- Design the link between shoulder and elbow of a robot arm, with axes 325 mm apart.
- Datum: shoulder axis, x toward the elbow, heights above the table.
- Shoulder reducer, 110 across, enters from below: output face z = 266, pilot 85, sixteen M4 on 77 driven from above, 3 mm dowel. A fixed flange ends at z = 235.
- Elbow ring, 84 across, sits at z = 291: pilot 40, sixteen M3 on 62 driven from below, 3 mm dowel.
- A steel stop pin with a 24 mm foot is pressed in from below at (97, 0), 36 deep, and held by an M6 from above. It takes 20 kN sideways at z = 228.
- M8 stop screws at (241.7, ±34), heads seated at z = 288.5, take 6.5 kN each.
- The next link passes above z = 300; its buffer sweeps above 289.5, 78 to 102 from the elbow. Its nose is 113 across above z = 287. Folded until the buffer touches, at 146°, the nose stands at (97, 154); a runaway bends the buffer's pin and carries it on to about (78, 121).
- With both joints at zero, a 6 mm pin passes through the link at (64, 0) into the fixed flange, and another at (265, 0) into the next link. Two M10 holes in the underside, 97 from the shoulder axis and 22° to each side, take screws that narrow the shoulder's swing.
- Tool push: 144 N m at the shoulder; up to 66 N m of twist at the elbow.
- 600 a year.

Twist from the elbow asks for a closed box, and the nose, folded in by a runaway, leaves little width. I cast the link in A356, treated to T6, with skins and walls of about 5.5 mm. It is 135 wide at the shoulder and 88 at the elbow, which leaves about 2.5 mm beside the nose after a runaway, and 37 mm when the buffer first touches.

The sand core between the joints comes out through two openings in the underside, 44 and 34 mm across. A recess round them, 2 mm deep, takes a sheet lid that also hides the elbow's screws; it leaves 3.5 mm of the lower skin. The reducer sinks 30 mm into the shoulder, which keeps the arm low. The pilots centre the joints, and their seats, which face opposite ways, set the direction of the axes. All four are machined in one clamping, on a horizontal machine that turns the arm round, so the axes stay parallel.

The pin and the elbow's stop screws stand in solid pillars that tie both skins. The M10 holes have only bosses on the lower skin, 18 mm deep in all, and no load is given for their screws. At the pin, 20 kN acts 8.5 mm below a seat 24 across and, between its chamfers, 35 long: 20,000/(24 × 35) × (4 + 6 × 8.5/35) gives about 130 MPa at its end, against a yield of 165. The elbow screws' pillars run out into the side walls.

The part in FreeCAD (millimetres):

```python
"""Inner arm."""

import math
import FreeCAD as App
import Part
from FreeCAD import Vector

INNER_LENGTH = 325
J2_RANGE = 145
J2_OVERRUN = 1
PITCH = {3: 0.5, 4: 0.7, 5: 0.8, 6: 1, 8: 1.25, 10: 1.5}
TAP_DRILL = {3: 2.5, 4: 3.3, 5: 4.2, 6: 5, 8: 6.8, 10: 8.5}
CLEAR = {3: 3.4, 4: 4.5, 5: 5.5, 6: 6.6, 8: 9}
DRILL_POINT = 140
TAP_DEPTH = dict(flange=16, panel=9.5, gear_25=9.5, cap=7, rail=9, support=10, nose=8.5, nut=7.5, stay=7.5, motor=8.5, rim=8, spindle=8, stop=32)
LEAD_IN = 0.5
EDGE_BREAK = 0.4  # on the castings' cut edges that a hand meets
SHEET = 2
GEAR_25 = dict(od=110, pcd=102, screw=4, ring=22, length=34, spline=85, spline_h=10, out_pcd=77, teeth_d=63.5, race=90, seal=88, out_seal=66)
GEAR_20 = dict(od=90, pcd=84, screw=3, ring=20, length=30.5, spline=70, spline_h=8.5, out_pcd=62, teeth_d=51, race=73, seal=76, out_seal=53)
OUTPUT_SCREWS = 16
CAST_FILLET = 4
HEAD_TOP = 217
DOWEL_TIGHT = 0.03
OUTPUT_DOWEL_D, OUTPUT_DOWEL_L, OUTPUT_DOWEL_PROUD = 3, 14, 4  # clocks each reducer's output to the inner arm
STOP_R = 97
PIN_L = 14
PIN_TIP = 5
PIN_SCREW = (6, 65)
PIN_FOOT_D = 24
PIN_SEAT = 36
PIN_BOSS_D = 36
PIN_SINK_D = 11
SPARE_ANGLE, SPARE_M, SPARE_DEPTH, SPARE_BOSS_D = 22, 10, 18, 20  # for cap screws under the arm that narrow J1's swing
ELBOW_STOP_R = 90
ELBOW_BUFFER_D = 24
STOP_HEAD_D = 13
STOP_SEAT = 288.5
STOP_PAD_D = 17
ZERO_D = 6
ZERO_BOSS_D = 14
ELBOW_ZERO_R = 60
FLANGE_T = 18
FLANGE_RECESS = 3
FLANGE_PCD = 128
J1_SEAT = HEAD_TOP + FLANGE_T - FLANGE_RECESS
J1_OUT = J1_SEAT + GEAR_25["length"]
ARM_LOW, ARM_PARTING, ARM_TOP, ARM_BOSS, ARM_RAMP = 236, 269, 288, 295, (56, 112)
ARM_R1, ARM_R2, ARM_DRAFT, ARM_EDGE = 67.5, 43, 1.5, 2
ARM_STEP = 1  # the lower half stands out at the elbow; the step runs out halfway along
ARM_WALL, ARM_SKIN, ARM_BOSS_D, LID_BOSS = 5.5, 5.5, 18, (10, 3)
ARM_WINDOWS = [(152, 44), (236, 34)]  # core prints: x, diameter
GEAR_ROOM, PILOT_DEPTH, J1_WEB, J1_SINK_D, GREASE_DEPTH = 114, 5, 17, 88, 1.5
CAP_D, CAP_PCD, CAP_SCREWS, CAP_SEAT, CAP_GAP = 110, 99, 4, 292.5, 0.3
LID_X, LID_R = 150, 38
LID_SCREWS = [(x, y) for x in (134, 196, 268) for y in (-27, 27)]
PAD_D, PAD_TOP, ELBOW_WEB, ELBOW_ROOM, ELBOW_PILOT = 83, 291, 10, 70, 40
RING_FLOOR = 5
FLIP = App.Rotation(Vector(1, 0, 0), 180)
CENTRE = [(0, 0)]


def tan(degrees):
    return math.tan(math.radians(degrees))


def polar(r, degrees, at=(0, 0)):
    return at[0] + r * math.cos(math.radians(degrees)), at[1] + r * math.sin(math.radians(degrees))


def circle_of(pcd, count, start=0, at=(0, 0)):
    return [polar(pcd / 2, start + 360 * k / count, at) for k in range(count)]


def standing(points, z):
    return [App.Placement(Vector(x, y, z), App.Rotation()) for x, y in points]


def hanging(points, z):
    return [App.Placement(Vector(x, y, z), FLIP) for x, y in points]


def meeting(r, d1, d2):
    """The angle between two round stops on one circle when they touch."""
    return 2 * math.degrees(math.asin((d1 + d2) / 4 / r))


ELBOW_AT = (INNER_LENGTH, 0)
ELBOW_STOPS = [polar(ELBOW_STOP_R, side * (J2_RANGE + J2_OVERRUN + meeting(ELBOW_STOP_R, STOP_HEAD_D, ELBOW_BUFFER_D)), ELBOW_AT) for side in (1, -1)]
PIN_AT = (STOP_R, 0)
PIN_SCREW_SEAT = ARM_LOW - PIN_L - PIN_TIP + PIN_SCREW[1]
SPARE_STOPS = [polar(STOP_R, side * SPARE_ANGLE) for side in (1, -1)]
ARM_ZEROS = [(FLANGE_PCD / 2, 0), (INNER_LENGTH - ELBOW_ZERO_R, 0)]


def disc(d, low, high, points=CENTRE):
    return [Part.makeCylinder(d / 2, high - low, Vector(x, y, low)) for x, y in points]


def spun(profile):
    """A solid of revolution from (radius, height) corners."""
    corners = [Vector(r, 0, z) for r, z in profile]
    return Part.Face(Part.makePolygon(corners + corners[:1])).revolve(Vector(0, 0, 0), Vector(0, 0, 1), 360)


def turned(profile, places):
    solid = spun(profile)
    return [solid.transformed(place.toMatrix()) for place in places]


def drill_depth(m, depth):
    return depth + 2.5 * PITCH[m]


def tapped(m, depth, places):
    """Blind tapped holes along -z of each place, with the drill's run-out and point."""
    core, deep = TAP_DRILL[m] / 2, drill_depth(m, depth)
    return turned([(0, 0), (m / 2, 0), (m / 2, -depth), (core, -depth), (core, -deep), (0, -deep - core / tan(DRILL_POINT / 2))], places)


def lead_in(d, places, size=LEAD_IN):
    return turned([(0, 0), (d / 2 + size, 0), (d / 2 - 1, -size - 1), (0, -size - 1)], places)


def underside(shape):
    """The edges of the lowest face."""
    return [e for e in shape.Edges if e.BoundBox.ZMax < ARM_LOW + 0.1]


def boss(d, low, high, draft, points=CENTRE):
    """Cast bosses, d across at the top."""
    return [Part.makeCone(d / 2 + (high - low) * tan(draft), d / 2, high - low, Vector(x, y, low)) for x, y in points]


def slot(start, end, d, z):
    """A face d wide with round ends about two points."""
    a, b = Vector(start[0], start[1], z), Vector(end[0], end[1], z)
    along = (b - a).normalize() * (d / 2)
    across = Vector(-along.y, along.x, 0)
    return Part.Face(Part.Wire([
        Part.Arc(a + across, a - along, a - across).toShape(),
        Part.LineSegment(a - across, b - across).toShape(),
        Part.Arc(b - across, b + along, b + across).toShape(),
        Part.LineSegment(b + across, a + across).toShape(),
    ]))


def arm_plan(inset, z, step=0):
    r1, r2 = ARM_R1 - inset - step, ARM_R2 - inset + step
    a = math.degrees(math.acos((r1 - r2) / INNER_LENGTH))
    head = [Vector(*p, z) for p in (polar(r1, a), (-r1, 0), polar(r1, -a))]
    elbow = [Vector(*p, z) for p in (polar(r2, -a, ELBOW_AT), (INNER_LENGTH + r2, 0), polar(r2, a, ELBOW_AT))]
    return Part.Wire([
        Part.Arc(*head).toShape(),
        Part.LineSegment(head[2], elbow[0]).toShape(),
        Part.Arc(*elbow).toShape(),
        Part.LineSegment(elbow[2], head[0]).toShape(),
    ])


def arm_half(reach, step=0):
    """The drafted outline from the parting plane, up or down by reach."""
    return Part.makeLoft([arm_plan(0, ARM_PARTING, step), arm_plan(abs(reach) * tan(ARM_DRAFT), ARM_PARTING + reach, step)], True, True)


def arm_body(stock=0):
    up, down = ARM_BOSS + 1 - ARM_PARTING, ARM_LOW - stock - ARM_PARTING
    body = arm_half(up).fuse(arm_half(down))
    corners = [(-80, ARM_BOSS), (ARM_RAMP[0], ARM_BOSS), (ARM_RAMP[1], ARM_TOP), (400, ARM_TOP), (400, 320), (-80, 320), (-80, ARM_BOSS)]
    ramp = Part.Face(Part.makePolygon([Vector(x, -100, z) for x, z in corners])).extrude(Vector(0, 200, 0))
    bends = [e for e in ramp.Edges if abs(e.CenterOfMass.y) < 1 and ARM_RAMP[0] - 1 < e.CenterOfMass.x < ARM_RAMP[1] + 1]
    body = body.cut(ramp.makeFillet(20, bends)).removeSplitter()
    # the rim of the top, without the lines across it at the ramp
    rim = [e for e in body.Edges if min(v.Z for v in e.Vertexes) > ARM_TOP - 0.1 and e.BoundBox.XLength > 1]
    body = body.makeFillet(ARM_EDGE, rim)
    body = body.fuse(boss(PAD_D - 2 * stock * tan(ARM_DRAFT), ARM_TOP - 2 * ARM_EDGE, PAD_TOP + stock, ARM_DRAFT, [ELBOW_AT]))
    body = body.fuse(boss(STOP_PAD_D - 2 * stock * tan(ARM_DRAFT), ARM_TOP - ARM_EDGE, STOP_SEAT + stock, ARM_DRAFT, ELBOW_STOPS))
    return body.fuse(arm_half(down, ARM_STEP)).removeSplitter()


def room_plan(z):
    """The outline between the walls round the two joints, with rounded corners."""
    r1, r2 = ARM_R1 - ARM_WALL - 0.5, ARM_R2 - ARM_WALL - 0.5
    gear, elbow = GEAR_ROOM / 2 + ARM_WALL, ELBOW_ROOM / 2 + ARM_WALL
    r = 1.5 * CAST_FILLET
    a = math.acos((r1 - r2) / INNER_LENGTH)

    def corner(centre, wall, joint, side, way):
        """An arc from the side wall to the wall round a joint."""
        out = Vector(math.cos(a), side * math.sin(a), 0)
        along = Vector(math.sin(a), -side * math.cos(a), 0) * way
        c = out * (wall - r) + along * math.sqrt((joint + r) ** 2 - (wall - r) ** 2)
        inward = c * (-1 / (joint + r))
        middle = (out + inward).normalize()
        return [centre + c + direction * r for direction in (out, middle, inward)]

    c1, c2 = Vector(0, 0, z), Vector(INNER_LENGTH, 0, z)
    head_left, head_right = [corner(c1, r1, gear, side, 1) for side in (1, -1)]
    elbow_left, elbow_right = [corner(c2, r2, elbow, side, -1) for side in (1, -1)]
    return Part.Face(Part.Wire([
        Part.Arc(*head_left).toShape(),
        Part.Arc(head_left[2], c1 + Vector(gear, 0, 0), head_right[2]).toShape(),
        Part.Arc(*head_right[::-1]).toShape(),
        Part.LineSegment(head_right[0], elbow_right[0]).toShape(),
        Part.Arc(*elbow_right).toShape(),
        Part.Arc(elbow_right[2], c2 - Vector(elbow, 0, 0), elbow_left[2]).toShape(),
        Part.Arc(*elbow_left[::-1]).toShape(),
        Part.LineSegment(elbow_left[0], head_left[0]).toShape(),
    ]))


def arm_room(reach):
    """The core between the two joints, and its prints carried out by reach."""
    low, high = ARM_LOW + ARM_SKIN, ARM_TOP - ARM_SKIN
    room = room_plan(low).extrude(Vector(0, 0, high - low))
    room = room.makeFillet(CAST_FILLET, [e for e in room.Edges if e.BoundBox.ZLength < 1])
    for x, y in ELBOW_STOPS:  # the stop screws' pillars tie both skins and run out into the walls
        room = room.cut(slot((x, y), (x, 3 * y), ARM_BOSS_D, low - 1).extrude(Vector(0, 0, high - low + 2)))
    room = room.cut(disc(PIN_BOSS_D, low - 1, high + 1, [PIN_AT]))
    room = room.cut(disc(ZERO_BOSS_D, low - 1, high + 1, ARM_ZEROS[:1]))
    room = room.cut(disc(SPARE_BOSS_D, low - 1, ARM_LOW + SPARE_DEPTH, SPARE_STOPS))
    room = room.cut(disc(LID_BOSS[0], low - 1, low + LID_BOSS[1], LID_SCREWS))
    for x, d in ARM_WINDOWS:
        height = low + 1 - ARM_LOW + reach
        room = room.fuse(Part.makeCone(d / 2 - height * tan(2), d / 2, height, Vector(x, 0, ARM_LOW - reach)))
    return room.removeSplitter()


def lid_outline(grow, z):
    return slot((LID_X, 0), ELBOW_AT, 2 * (LID_R + grow), z)


J1_OUT_HOLES = circle_of(GEAR_25["out_pcd"], OUTPUT_SCREWS)
ELBOW_HOLES, CAP_HOLES = circle_of(GEAR_20["out_pcd"], OUTPUT_SCREWS, 0, ELBOW_AT), circle_of(CAP_PCD, CAP_SCREWS, 45)
J1_DOWEL, J2_DOWEL = (polar(gear["out_pcd"] / 2, 180 / OUTPUT_SCREWS) for gear in (GEAR_25, GEAR_20))
ELBOW_DOWEL = (INNER_LENGTH + J2_DOWEL[0], -J2_DOWEL[1])  # this reducer hangs upside down
J1_DOWEL_SEAT = OUTPUT_DOWEL_L - OUTPUT_DOWEL_PROUD
J2_DOWEL_SEAT = J1_DOWEL_SEAT - RING_FLOOR
J1_GREASE_D = GEAR_25["out_seal"] - 6

arm = arm_body()
arm = arm.cut(arm_room(1))
arm = arm.cut(disc(GEAR_ROOM, ARM_LOW, J1_OUT - PILOT_DEPTH))
arm = arm.cut(disc(GEAR_25["spline"], ARM_LOW, J1_OUT))
arm = arm.cut(lead_in(GEAR_25["spline"], hanging(CENTRE, J1_OUT - PILOT_DEPTH)))
arm = arm.cut(disc(J1_GREASE_D, J1_OUT, J1_OUT + GREASE_DEPTH))
arm = arm.cut(disc(J1_SINK_D, J1_OUT + J1_WEB, ARM_BOSS))
arm = arm.cut(disc(CAP_D + 2 * CAP_GAP, CAP_SEAT, ARM_BOSS + 1))
arm = arm.cut(lead_in(CAP_D + 2 * CAP_GAP, standing(CENTRE, ARM_BOSS), EDGE_BREAK))
arm = arm.cut(disc(CLEAR[4], J1_OUT, ARM_BOSS, J1_OUT_HOLES))
arm = arm.cut(tapped(3, TAP_DEPTH["cap"], standing(CAP_HOLES, CAP_SEAT)))
arm = arm.cut(disc(ELBOW_ROOM, ARM_LOW, PAD_TOP - ELBOW_WEB, [ELBOW_AT]))
arm = arm.cut(disc(ELBOW_PILOT, ARM_LOW, PAD_TOP, [ELBOW_AT]))
arm = arm.cut(lead_in(ELBOW_PILOT, standing([ELBOW_AT], PAD_TOP)))
arm = arm.cut(disc(CLEAR[3], PAD_TOP - ELBOW_WEB, PAD_TOP, ELBOW_HOLES))
arm = arm.cut(lid_outline(CAP_GAP, ARM_LOW).extrude(Vector(0, 0, SHEET))).removeSplitter()
arm = arm.makeChamfer(EDGE_BREAK, underside(arm))
arm = arm.cut(disc(3, ARM_LOW, ARM_LOW + ARM_SKIN + LID_BOSS[1], LID_SCREWS))
arm = arm.cut(disc(PIN_FOOT_D, ARM_LOW, ARM_LOW + PIN_SEAT, [PIN_AT]))
arm = arm.cut(lead_in(PIN_FOOT_D, hanging([PIN_AT], ARM_LOW)))
arm = arm.cut(disc(CLEAR[PIN_SCREW[0]], ARM_LOW, ARM_BOSS, [PIN_AT]))
arm = arm.cut(disc(PIN_SINK_D, PIN_SCREW_SEAT, ARM_BOSS, [PIN_AT]))
arm = arm.cut(disc(SPARE_M, ARM_LOW, ARM_LOW + SPARE_DEPTH, SPARE_STOPS))
arm = arm.cut(lead_in(SPARE_M, hanging(SPARE_STOPS, ARM_LOW), EDGE_BREAK))
arm = arm.cut(disc(ZERO_D, ARM_LOW, ARM_BOSS, ARM_ZEROS))
arm = arm.cut(disc(OUTPUT_DOWEL_D - DOWEL_TIGHT, J1_OUT, J1_OUT + J1_DOWEL_SEAT + 1, [J1_DOWEL]))
arm = arm.cut(disc(OUTPUT_DOWEL_D - DOWEL_TIGHT, PAD_TOP - J2_DOWEL_SEAT - 1, PAD_TOP, [ELBOW_DOWEL]))
arm = arm.cut(tapped(8, TAP_DEPTH["stop"], standing(ELBOW_STOPS, STOP_SEAT)))

result = arm.removeSplitter()
Part.show(result)
```
